Design the back plate of a servo bracket used at four joints of a small robot arm. It ties the bracket's two ends together and bolts the drive to a link.

Measure along the plate from the joint axis:

- The ends are upright plates, 3 mm thick and at least 20 mm wide, with outer faces at −41.55 and +21.35 mm. Each has four open notches, 2.93 mm wide and 3 mm deep, at ±2.86 and ±8.57 mm across.
- The link's M3 studs stand at 0 and −33.5 mm; one of the four joints uses only the first, and there the end plate at −41.55 mm is a foot, screwed to the arm's turntable, which keeps the bracket from turning. Each screws into a threaded insert with a 4.8 mm body and a 7 mm flange on the servo's side.
- Worst load: the servo stalls at 2.25 N m about the joint axis.
- The servo slides in sideways just above the plate, so the face between the inserts stays flat.
- 600 a year, for indoor use.

Everything this plate meets can be cut in its outline, so it is a flat 3 mm acrylic piece from the laser, 62.9 × 20 mm.

Each end has three notches 2.93 mm wide and 3 mm deep. The four fingers left between and beside them enter the end plate's notches with about 0.15 mm of play for cement. Interlocking fingers square the bracket up and carry load by shape as well as by cement.

Two 5 mm holes take the inserts with 0.1 mm all round. Where both studs are used, they carry 2.25 / 0.0335 = 67 N each at stall. On an insert body gripped over about 2.7 mm, that is 67 / (4.8 × 2.7) = 5 MPa, low for acrylic. Beside each hole 7.5 mm of plate remains. At the joint with one stud, the fingers in the foot stand in for the second, 40 mm from the axis: they carry 2.25 / 0.040 = 56 N. If one finger took it all, the pressure on its side would be 56 / (3 × 3) = 6 MPa, and the bending stress at its root, 2.78 mm wide, 56 × 1.5 / (3 × 2.78² / 6) = 22 MPa, against about 70 MPa for cast acrylic. The cement shares the load among the four, which leaves about 5 MPa of bending in each.

The model, in CadQuery:

```python
"""Bracket back. The origin is the joint's axis."""

import cadquery as cq

T = 3  # cast acrylic sheet
PLAY = 0.15  # of a tab in its notch, along the edge
STANDARD = dict(length=40.4, width=20, pitch_x=49.5, nose=10.1)


def middle(servo):
    return servo["nose"] - servo["length"] / 2


EAR_INSERT_AF = 7
FLAT_PLAY = 0.2  # between the hexagon flange of an insert in the servo's ear and the bracket's end
BRACKET_L, BRACKET_W = STANDARD["pitch_x"] + EAR_INSERT_AF + 2 * FLAT_PLAY + 2 * T, STANDARD["width"]
BRACKET_FINGER = BRACKET_W / 7
BRACKET_NOTCH = BRACKET_FINGER + PLAY / 2  # both plates of a joint are notched so
INSERT_HOLE = 5
STUD_X = 33.5  # from the axis to the bracket's second stud

notches = (
    cq.Workplane("XY", origin=(middle(STANDARD), 0, 0))
    .rarray(BRACKET_L, 2 * BRACKET_FINGER, 2, 3)
    .rect(2 * T, BRACKET_NOTCH)
    .extrude(T)
)

back = (
    cq.Workplane("XY")
    .pushPoints([(middle(STANDARD), 0)])
    .rect(BRACKET_L, BRACKET_W)
    .extrude(T)
    .faces(">Z")
    .workplane(origin=(0, 0, T))
    .pushPoints([(0, 0), (-STUD_X, 0)])
    .hole(INSERT_HOLE)
    .cut(notches)
)

result = back
```
